- Bed of a ball screw slide with 800 mm travel, on a machine beam.
- Datum: idle end, centre line, mounting face.
- Beam: M6 threads at x 70, 220, 370, 600, 750, 900, y ±21; 6 mm dowels at (90, 21) and (880, 21), pitch ±0.2.
- Two rails, 15 wide, at y ±36, seated at height 8. Their M4 screws, every 60 from x 47 to 947, reach 6.8 below the seat.
- Bearing blocks with tongues 86.92 wide: x 0 to 12 (M5 threads at x 7, y ±21 and ±36) and from x 982 (x 994 and 1,028, y ±36). From x 1,040 the second reaches down to the beam.
- Carriage wings pass at height 32.
- Three sensors, M3, on one flank at x 42, 57 and 942, height 4.
- Loads along x: 1,074 N; 3.6 kN on the end stops.
- 60 a year.

Rails and bearing blocks must share one line, so one milled channel, 87 mm wide with 2 mm shoulders, locates them all. The rails lie against the shoulders, and the tongues have 0.08 mm of play.

The section is constant over 1,040 mm, so it is extruded in 6063-T6 and sawn. It carries 0.4 mm of stock where the seat is milled. The 8 mm floor holds the full 6.8 mm of rail screw. Side walls 3 mm thick rise to 31, just under the wings.

One dowel gets a round 6.07 mm hole. The other gets a 6.07 x 8 slot, milled in the same holding, which takes up the pitch error. Twelve M6 at an assumed 4 kN and friction of 0.15 hold 7.2 kN, twice the stop load. The M5 screws are countersunk from below, so the base lies flat.

The part in FreeCAD (millimetres):

```python
"""X base."""

import FreeCAD as App
import Part
from FreeCAD import Vector

BACK = Vector(0, 1, 0)
UP = Vector(0, 0, 1)
DOWN = Vector(0, 0, -1)
BOTH = (-1, 1)
PITCH = {3: 0.5, 4: 0.7, 5: 0.8, 6: 1, 8: 1.25, 16: 2}
CLEAR = {3: 3.4, 4: 4.5, 5: 5.5, 6: 6.6, 8: 9}
DOWEL_SLIP = 0.07
DOWEL_SLOT = 2  # of two dowels far apart, one stands in a slot along their line, so much longer than the dowel is thick
MODULE_W = 114
MODULE_FLOOR = 8
MODULE_WALL = 3
AXIS_H = 31
END_BLOCK = 12
MOTOR_BLOCK = 76
MOTOR_FLANGE = 18
RAIL_Y = 36
RAIL_PITCH = 60
RAIL_W = 15
DATUM_Y = RAIL_Y + RAIL_W / 2
DATUM_H = 2
SHORT_BUMPER = 10
LONG_BUMPER = 20
HOME_STEP = 15
END_BLOCK_BOLTS = [(7, s * y) for s in BOTH for y in (21, 36)]  # four M5 bear a stop from full speed on the bumpers
SEAT_HOLE_Y = 21
FLOOR_HOLE_Y = 36
SEAT_DOWEL = 6


class Module:
    def __init__(self, stroke, carriage, lead, seats, lifts=False):
        self.stroke = stroke
        self.carriage = carriage  # length
        self.lead = lead
        self.seats = seats  # where the base is screwed down
        self.lifts = lifts  # it stands upright, has a brake and finds its home at the top

    @property
    def first(self):
        return END_BLOCK + SHORT_BUMPER + self.carriage / 2

    @property
    def block(self):
        return self.first + self.stroke + self.carriage / 2 + LONG_BUMPER

    @property
    def rail(self):
        return self.block - END_BLOCK - 2

    @property
    def rail_middle(self):
        return (self.block + END_BLOCK) / 2

    @property
    def sensors(self):
        """Limit, home, limit. Each limit lies one turn of the screw before its bumpers; a loaded slide stops from full speed in 0.8 of that."""
        near, far = END_BLOCK + SHORT_BUMPER + self.lead, self.block - LONG_BUMPER - self.lead
        return near, far - HOME_STEP if self.lifts else near + HOME_STEP, far

    @property
    def dowels(self):
        return [(self.seats[0] + 20, SEAT_HOLE_Y), (self.seats[-1] - 20, SEAT_HOLE_Y)]


X_AXIS = Module(800, 140, 20, (70, 220, 370, 600, 750, 900))


def drill(shape, points, along, d, depth):
    return shape.cut([Part.makeCylinder(d / 2, depth, Vector(*p), along) for p in points])


def tap(shape, points, along, m, depth):
    """Blind tapped holes, drilled three pitches deeper than the thread."""
    shape = drill(shape, points, along, m, depth)
    return drill(shape, points, along, round(m - PITCH[m], 1), depth + 3 * PITCH[m])


def countersink(shape, points, along, m, depth):
    """Seats for ISO 10642 heads."""
    shape = drill(shape, points, along, CLEAR[m], depth)
    return shape.cut([Part.makeCone(1.12 * m, m / 2, 0.62 * m, Vector(*p), along) for p in points])


def dowel_slot(shape, at, other, d, depth):
    """A slot up from z = 0 that points at the other dowel; only its flanks locate."""
    at, other = Vector(*at, 0), Vector(*other, 0)
    r = (d + DOWEL_SLIP) / 2
    along = (other - at).normalize()
    side = UP.cross(along) * r
    end = along * ((d + DOWEL_SLOT) / 2 - r)
    tip = along * ((d + DOWEL_SLOT) / 2)
    outline = Part.Wire([
        Part.LineSegment(at - end - side, at + end - side).toShape(),
        Part.Arc(at + end - side, at + tip, at + end + side).toShape(),
        Part.LineSegment(at + end + side, at - end + side).toShape(),
        Part.Arc(at - end + side, at - tip, at - end - side).toShape(),
    ])
    return shape.cut(Part.Face(outline).extrude(UP * depth))


def level(points, z):
    return [(x, y, z) for x, y in points]


def rail_holes(length):
    count = int((length - 20) // RAIL_PITCH)
    return [(k - count / 2) * RAIL_PITCH for k in range(count + 1)]


MOTOR_BLOCK_BOLTS = [(x, y * FLOOR_HOLE_Y) for x in (12, 46) for y in BOTH]


def base_section():
    w, inside, floor, step = MODULE_W / 2, MODULE_W / 2 - MODULE_WALL, MODULE_FLOOR, MODULE_FLOOR + DATUM_H
    half = [(w, 0), (w, 17), (w - 1, 18), (w - 1, 21), (w, 22), (w, AXIS_H), (inside, AXIS_H), (inside, step), (DATUM_Y, step), (DATUM_Y, floor), (floor + 5, floor), (10, 5)]
    return half + [(-y, z) for y, z in half[::-1]]


axis = X_AXIS
slotted = True

near, far = axis.dowels
corners = [Vector(0, y, z) for y, z in base_section()]
outline = Part.Face(Part.makePolygon(corners + corners[:1]))
base = outline.extrude(Vector(axis.block + MOTOR_BLOCK - MOTOR_FLANGE, 0, 0))
base = drill(base, [(axis.rail_middle + x, s * RAIL_Y, MODULE_FLOOR) for x in rail_holes(axis.rail) for s in BOTH], DOWN, 4, MODULE_FLOOR)
base = drill(base, [(x, s * SEAT_HOLE_Y, MODULE_FLOOR) for x in axis.seats for s in BOTH], DOWN, CLEAR[6], MODULE_FLOOR)
base = drill(base, level([near] if slotted else [near, far], MODULE_FLOOR), DOWN, SEAT_DOWEL + DOWEL_SLIP, MODULE_FLOOR)
if slotted:
    base = dowel_slot(base, far, near, SEAT_DOWEL, MODULE_FLOOR)
base = countersink(base, level(END_BLOCK_BOLTS, 0), UP, 5, MODULE_FLOOR)
base = countersink(base, [(axis.block + x, y, 0) for x, y in MOTOR_BLOCK_BOLTS], UP, 5, MODULE_FLOOR)
base = tap(base, [(x, -MODULE_W / 2, MODULE_FLOOR / 2) for x in axis.sensors], BACK, 3, 7)

result = base
Part.show(result)
```
